- Grips one disposable tip from inside its cup. 96 work together at 9 mm pitch, so each must snap in with about 0.1 N (estimate).
- Datum: the head plate's underside, z = 0, where the cup's rim seats. The plate is 8 mm thick with a 5.2 mm hole.
- The cup's mouth is 5.6 mm wide. A ring narrows it to 4.8 mm at z = -4.35 mm, and below that it opens to 5.05 mm. From z = -6.15 mm it narrows again.
- Tips may stand 0.75 mm off centre.
- After the snap, a hollow spreader, 3.73 mm outside with a 3.45 mm nose, comes down inside. Its nose stops at z = -2.2 mm and its full diameter begins 1.4 mm higher. The grip must then be firm and pull the rim against the plate.
- The lock plate that carries the spreaders stops at z = 9 mm, on the collets; a stall presses 10 N on each.
- 14,400 a year.

The collet has to be soft when the tip goes on and stiff afterwards. Four fingers, 0.3 mm thick and 11.5 mm long, give the softness. They start inside the plate's hole, so only 6 mm stand below it.

A 4.92 mm bead passes the 4.8 mm ring, which bends each finger by 0.06 mm. The stress is about 1.5 x 197,000 x 0.3 x 0.06 / 10.15² = 52 N/mm², low for 17-4PH, so the fingers spring back every time. Slots 2.2 mm wide keep the fingers narrow and the snap light.

The nose tapers to 4.05 mm. In a 5.6 mm mouth it finds its way from 0.77 mm off centre.

Inside, the bore steps from 3.9 to 3.65 mm. The 3.73 mm spreader runs free until it reaches this lip, then backs the fingers. The ramp above the bead presses under the ring and draws the rim up.

Above the slots a solid 5.23 mm ring is pressed into the plate, and a 1 mm flange sets the height and takes the lock plate's stop. The piece is turned from bar, slit and passivated.

The model, in OpenSCAD:

```openscad
// Tip collet. Its bead is 0.12 over the cup's ring: unlocked, the four fingers spring past the ring with 0.1 N, and let go with 0.3 N.
// The spreader backs them, so that each presses its ramp under the ring with 1 N and draws the cup's rim against the bottom plate.
// Here z = 0 is the end of the nose, 6 mm below the brief's datum, the plate's underside; z points up in both.

$fn = 96;

FLANGE_T = 1;

COLLET_L = 15;
COLLET_FLANGE = 6;
COLLET_SEAT = 5.2;
COLLET_BORE = 3.9;
LIP_D = 3.65;
LIP_L = 5.5;

FINGER_L = 11.5;
FINGER_T = 0.3;
FINGER_GAP = 2.2;
FINGER_NOSE = 4.05;
BEAD_D = 4.92;
BEAD_Z = [1.1, 1.6];
RAMP_L = 0.6;

PRESS = 0.03;
eps = 0.01;

// A round piece from its half section, as [diameter, z].
module turned(outline) {
    rotate_extrude()
        polygon([for (p = outline) [p[0] / 2, p[1]]]);
}

function collet_outline() =
    let (
        seat = COLLET_L - FLANGE_T,
        lower = LIP_D + 2 * FINGER_T,
        upper = COLLET_BORE + 2 * FINGER_T
    )
    [
        [FINGER_NOSE, 0],
        for (z = BEAD_Z) [BEAD_D, z],
        [lower, BEAD_Z[1] + RAMP_L],
        [lower, LIP_L - 1],
        [upper, LIP_L - 0.4],
        [upper, FINGER_L],
        [COLLET_SEAT + PRESS, FINGER_L + 0.3],
        [COLLET_SEAT + PRESS, seat],
        [COLLET_FLANGE, seat],
        [COLLET_FLANGE, COLLET_L]
    ];

module collet() {
    difference() {
        turned(concat(collet_outline(), [
            [COLLET_BORE, COLLET_L],
            [COLLET_BORE, LIP_L + 0.08],
            [LIP_D, LIP_L],
            [LIP_D, 0]
        ]));
        for (angle = [0, 90])
            rotate([0, 0, angle])
                translate([-FINGER_GAP / 2, -COLLET_FLANGE / 2, -eps])
                    cube([FINGER_GAP, COLLET_FLANGE, FINGER_L + eps]);
    }
}

collet();
```
